Once released by its spring, this pin shuts a notch in a lock disc for good, so that a switch can't be earthed while live. The datum is the outer face of the 45 mm thick aluminium block in which it slides. The block has a 10.2 mm bore 40 deep, then a 6.4 mm hole right through. The disc lies on the face and is 10 thick. At first a steel bar, 8 thick, crosses 2.5 above the face and holds the pin back. Released, the pin must end flush with the disc, stopped by an E-clip (4 mm groove, 0.7 thick) against the block's inner face. The bar may then strike it sideways with 5.6 kN. The spring is 9 mm outside and 7.4 inside, and needs at least 10 mm of length. We make 1,000 a year.

The sideways blow decides the material. The bar meets the pin from 2.5 to 10 mm above the block, 6.25 on average, so 5.6 kN bends the 10 mm head with 35 Nm, or about 360 MPa. That is beyond mild steel, so the pin is turned from quenched and tempered 42CrMo4 and zinc-plated.

The head is 30 mm long. Released, 10 mm stands out and 20 stays in the bore, which spreads the load on the aluminium. Held back, it still leaves 12.5 mm for the spring. A longer head would guide better but would soon crush the spring solid.

The stem is 6 mm, which passes inside the spring and through the small hole. Its clip groove starts 55 mm from the head's face: the block's 45 plus the disc's 10. So the clip stops the pin exactly flush. Another 3 mm of stem beyond the groove's start backs the clip.

The part in FreeCAD (millimetres):

```python
"""Plunger pin, its head towards -z. Once it is released, z = 0 is the block's inner face and z = -45 the outer one."""

import FreeCAD as App
import Part
from FreeCAD import Vector

DISC_T = 10
BLOCK_L = 45
PLUNGER_D = 10
PLUNGER_L = 30
STEM_D = 6
STEM_CLIP = (4, 9, 0.7)
CLIP_LAND = 3
CLIP_PLAY = 0.05


def ring(outside, bore, length):
    tube = Part.makeCylinder(outside / 2, length)
    return tube.cut(Part.makeCylinder(bore / 2, length))


def clipped_pin(d, length, groove, _, t):
    """Its groove for an E-clip starts at z = 0."""
    pin = Part.makeCylinder(d / 2, length + CLIP_LAND, Vector(0, 0, -length))
    return pin.cut(ring(d, groove, t + CLIP_PLAY))


length = BLOCK_L + DISC_T
pin = clipped_pin(STEM_D, length, *STEM_CLIP)
plunger = Part.makeCylinder(PLUNGER_D / 2, PLUNGER_L, Vector(0, 0, -length))

result = pin.fuse(plunger).removeSplitter()
Part.show(result)
```
